- Joins a waiter robot's head to its inner frame. Needed: 150 a year.
- Datum: the head's vertical axis; x forward.
- Above: the head's flat underside, with M5 threads at x ±14, y ±27 and an 18 mm cable hole at x = −25.
- Below: a 35 mm square mast, centred at x = 7.5, on which the plate rests.
- A 30 mm square stem, centred at x = 7, is welded to the plate and plugs into the mast.
- A ring of 100 mm outside diameter and 2 mm wall is welded underneath, centred on the axis. The body's shell slides up and down on it through a 102 mm hole.
- Load: a sideways push of 30 N on the head, 138 mm above. A harder push leans the whole robot.

A flat disc does this job, so I laser-cut it from 4 mm S235, which welds to stem and ring. Its diameter is the ring's, 100 mm, and passes the shell's 102 mm hole.

The stem goes into a square opening of 30.2 mm and is welded from above. That keeps the underside free of weld round the stem, so the plate seats on the mast's edge, which reaches 2 to 3 mm beyond the opening all round.

The cable hole is 21 mm where the head has 18, so the cables bear on the head's nylon and not on a steel edge. About 6 mm of plate remains between it and the stem.

The push makes 30 x 0.138 = 4.1 N m, or 77 N on a pair of screws. Over 12 mm from stem to screws that bends the plate at about 12 MPa.

CAD program (build123d, mm):

```python
"""Neck plate."""

from build123d import *

HEAD_X = -21
SHOULDER_X = -14
NECK_GRID, NECK_WAY_X, NECK_WAY = (28, 54), -25, 18
TUBE_CORNER = 4
NECK_PLATE_D = 100
NECK_PLATE_T = 4
NECK_TUBE = 30
CLEAR = {3: 3.4, 4: 4.5, 5: 5.5, 6: 6.6, 8: 9}  # ISO 273 clearance holes
SIDES = (-1, 1)  # its right, its left


def grid(x, y):
    """The corners of a centred rectangle."""
    return [(i * x / 2, j * y / 2) for i in SIDES for j in SIDES]


HEAD_SCREWS = grid(*NECK_GRID)

with BuildPart() as plate:
    with BuildSketch():
        Circle(NECK_PLATE_D / 2)
        with Locations(HEAD_SCREWS):
            Circle(CLEAR[5] / 2, mode=Mode.SUBTRACT)
        with Locations((SHOULDER_X - HEAD_X, 0)):
            RectangleRounded(NECK_TUBE + 0.2, NECK_TUBE + 0.2, TUBE_CORNER, mode=Mode.SUBTRACT)  # the stem is welded in from above, so that the plate seats on the mast
        with Locations((NECK_WAY_X, 0)):
            Circle(NECK_WAY / 2 + 1.5, mode=Mode.SUBTRACT)  # wider than in the head, which keeps the cables off its edge
    extrude(amount=NECK_PLATE_T)

result = plate.part
```
